- Presses down the rubber plug through which three leads leave a sealed box, so that the plug seals at 3 m under water.
- Datum: centre and top face of the collar that holds the plug.
- Plug: 22 mm across, 9 mm long in a bore 8 mm deep, so it stands 1 mm proud until pressed.
- Leads: three, 4 mm thick, on a 9 mm circle; they must not be pinched or cut.
- Around the collar: five posts on a 33 mm circle, evenly spaced, level with the datum, each with a 2.3 mm hole.
- Above: a pocket 7 mm high and 48 mm wide.
- The pressure on the plug must last for years in chlorinated water.
- One per robot, 30,000 a year.

This is a flat ring that must stay flat. Pushed down to the collar's face, it shortens the plug by 1 mm in 9. The rubber then swells against its bore and round the leads, and that is the seal.

Five 2.9 mm screws stand only 19 mm apart, so the ring hardly bows between them and the plug is pressed evenly. A plain plastic would creep under the steady load, so I take PP with 30% glass, injection moulded 2.8 mm thick. With the screw heads it needs about 5 of the 7 mm above.

The opening is 15 mm across. The leads lie within 13 mm, so they pass with 1 mm to spare and never touch an edge, while a band 3.5 mm wide still bears on the plug all round. The outside is 42 mm, which leaves about 3 mm of material beyond each screw hole.

CAD program (OpenSCAD, mm):

```openscad
// Lead clamp

$fn = 96;

eps = 0.01;

ST29_CLEAR = 3.2;
GLAND_PCD = 33;
CLAMP_T = 2.8;
LEAD_D = 4;
LEAD_PCD = 9;

module gland_screws() {
    for (k = [0:4])
        rotate([0, 0, 90 + 72 * k])
            translate([GLAND_PCD / 2, 0, 0])
                children();
}

difference() {
    cylinder(r = GLAND_PCD / 2 + 4.5, h = CLAMP_T);
    translate([0, 0, -eps])
        cylinder(r = (LEAD_PCD + LEAD_D) / 2 + 1, h = CLAMP_T + 2 * eps);
    gland_screws()
        translate([0, 0, -eps])
            cylinder(d = ST29_CLEAR, h = CLAMP_T + 2 * eps);
}
```
